Two door levers, one on each face of the door, need a common shaft that also turns the latch. The latch's follower takes an 8 mm square. Doors are 35 to 44 mm thick.

Each lever has a square socket, 8.1 mm at its inner end, 42.5 mm from the door face, and about 8.5 mm at the mouth. Beyond it lies a round hole of Ø7.6. An M5 set screw with a flat 3.5 mm point comes in from above, 18.3 mm from the door face, and has to hold the shaft without slack. Fitters won't centre it, so both screws must still bite when it is pushed right home in one lever. For packing, the levers close up until their roses are 24 mm apart.

A hard pull on a grip bends the shaft with 15 N m. It is used indoors, 100,000 a year.

Length is pinned from both sides. Pushed home, the end's cone meets the round hole 43.3 mm from the door face. For packing, the shaft can therefore be at most 2 x 43.3 + 24 = 110.6 mm. On a 44 mm door it must reach past the far screw, at 43.3 + 44 + 18.3 = 105.6 mm, with something over for the screw's point. At 110 mm it passes that axis by 4.4 mm.

Each end has a vee groove on the upper face, 5 mm wide and 26 mm long. The 3.5 mm point sits on both flanks and presses the shaft onto the socket's floor, which takes out the slack wherever the shaft has slid. The near screw then stands 25 mm from the end, still in the groove.

Drawn square C45 is sawn, its ends turned to blunt cones that find the follower, then grooved, hardened to 36 HRC and zinc plated. Bending gives 15,000/85 = about 180 MPa, well within it.

CAD program (CadQuery, mm):

```python
"""Spindle. Along X. A set screw seats in the vee at each end and clamps it on the floor of the socket."""

import cadquery as cq

SPINDLE, SPINDLE_L, SPINDLE_R, SPINDLE_LEAD = 8, 110, 0.5, 1
VEE_W, VEE_L = 5, 26

top, end, start = SPINDLE / 2, SPINDLE_L / 2, SPINDLE_L / 2 - VEE_L
part = cq.Workplane("XY").box(SPINDLE_L, SPINDLE, SPINDLE).edges("|X").fillet(SPINDLE_R)

# each end is turned to a blunt cone, which finds the follower and the socket
turned = (
    cq.Workplane("XY")
    .polyline([
        (-end, 0),
        (-end, top - SPINDLE_LEAD),
        (-end + top + SPINDLE_LEAD, SPINDLE),
        (end - top - SPINDLE_LEAD, SPINDLE),
        (end, top - SPINDLE_LEAD),
        (end, 0),
    ])
    .close()
    .revolve(360, (0, 0), (1, 0))
)
part = part.intersect(turned)

cut = (
    cq.Workplane("YZ")
    .workplane(offset=start)
    .polyline([(-VEE_W / 2, top), (0, top - VEE_W / 2), (VEE_W / 2, top)])
    .close()
    .extrude(VEE_L)
)
point = (
    cq.Workplane("XZ", origin=(start, 0, 0))
    .polyline([(0, top), (0, top - VEE_W / 2), (VEE_W / 2, top)])
    .close()
    .revolve(360, (0, 0), (0, 1))
)
for tool in (cut, point):
    part = part.cut(tool).cut(tool.mirror("YZ"))

result = part
```
